We need the top plate of the hatch over the battery bay of a 25 t rail cart. It must lie flush in a deck opening of 1,180 x 1,100 mm with 20 mm corner radii. Take the opening's centre as datum, x across.

Ledges under the left and right sides start at x = ±538, with their tops 12 mm below the deck surface. They have M12 threads at x = ±562, y = ±465. Four ribs, 25 mm thick, get welded underneath at x = ±128 and ±384, with six cross ribs, 20 mm thick, between them at y = ±106; the cross ribs' top corners are cut off to let gas along under the plate. Together they carry the load: 25 t on a rigid base 400 mm square in the middle.

The cells below end at y = ±424 and give off gas. Every channel between and outside the ribs must vent, with at least 92 cm2 in all. With its ribs the hatch weighs some 250 kg, and the hall crane lifts it by keys hooked under the plate. Indoors, dusty; 40 a year.

The ledges fix the thickness: 12 mm plate comes out flush. I use S235, laser-cut to 1,174 x 1,094 mm, which leaves 3 mm all round, with 17 mm corners to match.

The load's base spans the two inner ribs, and the cross ribs share it with the outer two, so the plate acts mainly as the ribs' top flange and needn't bridge the gaps alone.

For the gas I cut ten slots of 100 x 14 mm, one at each end of all five channels. Each is 13.6 cm2, so together they give 136 cm2. They sit at y = ±480, beyond the cells, so dirt falling through misses the terminals. The lifting keys go into the same slots.

The four screw holes are 13.5 mm and countersunk to 26.9, so no head stands above the deck. The countersink takes 6.7 mm of the 12 and leaves 11.5 mm to the plate's edge.

The part in CadQuery (millimetres):

```python
"""Battery hatch. Each channel between its ribs has a slot at both ends, beyond the cells."""

import cadquery as cq

deck_t = 12
tray_beam_y = 550
hatch_w = 1180
hatch_gap = 3
drive_hatch_y = 1080
battery_hatch_length = 2 * tray_beam_y
ledge_ys = (-265, 265, drive_hatch_y)
ledge_screw_x = 562
ledge_screw_pitch = 400
vent, vent_xs, vent_inset = (100, 14), (-466, -256, 0, 256, 466), 70  # ten slots give 136 cm2; EN 62485-3 asks 92
hatch_screw_head = 26.9
battery_hatch_screws = [(s * ledge_screw_x, t * (ledge_ys[1] + ledge_screw_pitch / 2)) for s in (-1, 1) for t in (-1, 1)]
length = battery_hatch_length
screws = battery_hatch_screws
slot_xs = vent_xs

cover = (
    cq.Workplane("XY")
    .box(hatch_w - 2 * hatch_gap, length - 2 * hatch_gap, deck_t, centered=(True, True, False))
    .edges("|Z")
    .fillet(20 - hatch_gap)
    .faces(">Z")
    .workplane(origin=(0, 0, deck_t))
    .pushPoints([(x, s * (length / 2 - vent_inset)) for x in slot_xs for s in (-1, 1)])
    .slot2D(*vent)
    .cutThruAll()
    .faces(">Z")
    .workplane(origin=(0, 0, deck_t))
    .pushPoints(screws)
    .cskHole(13.5, hatch_screw_head, 90)
)

result = cover
```
